- 4,000 a year, eight in each telescopic column.
- The pad guides one square aluminium stage inside another. Four are fixed inside the outer stage's top and four outside the inner stage's foot.
- The gap between the stages is 2.5 mm. About 1.2 mm behind each pad is left for packing that removes play.
- The wall that holds the pad is 4.5 mm thick, with two 12 mm holes 54 mm apart. Nothing may stand out of its far side.
- The face it slides on is flat to 45 mm either side of the middle. Shallow flutes may reach 35.5 mm from the middle.
- A row of pads takes 2.7 kN, at worst on one pad, with friction up to 0.2 when dry.
- Slow strokes of 300 mm, with grease, in cardboard dust.

At 4,000 a year a small mould pays, and POM slides well on aluminium. The pad is 90 × 40 mm and 1.3 mm thick, which fills the gap left by the packing.

It bears only on two lands, 8.5 mm wide, along its outer edges. These run beside the flutes and near the profile's stiff corners. Their flat length is 36 mm, so 2.7 kN gives 2,700 / 612 = 4.4 MPa. The middle is 0.3 mm lower, and 2 mm ramps at both ends lead the pad over the surface.

Two moulded pegs take the drag. They are 12.1 mm at the root for a press fit, with 0.5° of draft, and end 0.3 mm under the wall's far face. Dry drag of 540 N gives about 5 MPa on them. They are hollow from the sliding side, which keeps the plastic even and stores grease.

CAD program (CadQuery, mm):

```python
"""Upper glide pad."""

from math import radians, tan
import cadquery as cq

BREAK = 0.3
SUNK = 0.3  # the pegs end this far under the wall's far face
CAP_DRAFT = 1  # degrees, so that the hollows in the pegs leave their mould
STAGES = (138, 124, 110)
STAGE_CORNER = 10
STAGE_WALL = 4.5
ROW_PITCH = 54
GLIDE_PEG = 12
GLIDE_H, GLIDE_T, GLIDE_LAND, GLIDE_RELIEF, GLIDE_RAMP = 40, 1.3, 8.5, 0.3, 2
PEG_GRIP = 0.1
PEG_DRAFT = 0.5
PEG_WALL = 1.6
SHIM_T = 1.21  # nominal: one or two stock gauges, in steps of 0.08, fill each measured gap until it has no play
PEG_L = SHIM_T + STAGE_WALL - SUNK


def turned(outline):
    """A turned shape from the (radius, z) corners of its half section."""
    return cq.Workplane("XZ").polyline(outline).close().revolve(360, (0, 0), (0, 1))


PEG_PLACES = [(0, side * ROW_PITCH / 2, 0) for side in (-1, 1)]


def glide_width(k):
    """The flat of the stage that runs in stage k."""
    return STAGES[k + 1] - 2 * STAGE_CORNER


def glide_skin(k):
    """A pad with its back on z = 0. It slides on two lands near the corners, where the profiles are stiff."""
    width, web, root = glide_width(k), GLIDE_T - GLIDE_RELIEF, (GLIDE_PEG + PEG_GRIP) / 2
    end, land = GLIDE_H / 2, GLIDE_H / 2 - GLIDE_RAMP
    skin = (
        cq.Workplane("XZ")
        .polyline([(-end, 0), (-end, -web), (-land, -GLIDE_T), (land, -GLIDE_T), (end, -web), (end, 0)])
        .close()
        .extrude(width / 2, both=True)
    )
    relief = (
        cq.Workplane("XY", origin=(0, 0, -web))
        .rect(GLIDE_H, width - 2 * GLIDE_LAND)
        .extrude(-GLIDE_T)
    )
    skin = skin.cut(relief)

    tip = root - PEG_L * tan(radians(PEG_DRAFT))
    peg = turned([(0, 0), (root, 0), (tip, PEG_L), (0, PEG_L)]).faces(">Z").edges().chamfer(BREAK)
    for place in PEG_PLACES:
        skin = skin.union(peg.translate(place))
    return skin


def glide_pocket():
    r, depth = GLIDE_PEG / 2 - PEG_WALL, GLIDE_T + PEG_L - PEG_WALL
    top = r - depth * tan(radians(CAP_DRAFT))
    return turned([(0, 0), (r, 0), (top, depth), (0, depth)]).translate((0, 0, -GLIDE_T))


k = 1

part = glide_skin(k)
for place in PEG_PLACES:
    part = part.cut(glide_pocket().translate(place))

result = part
```
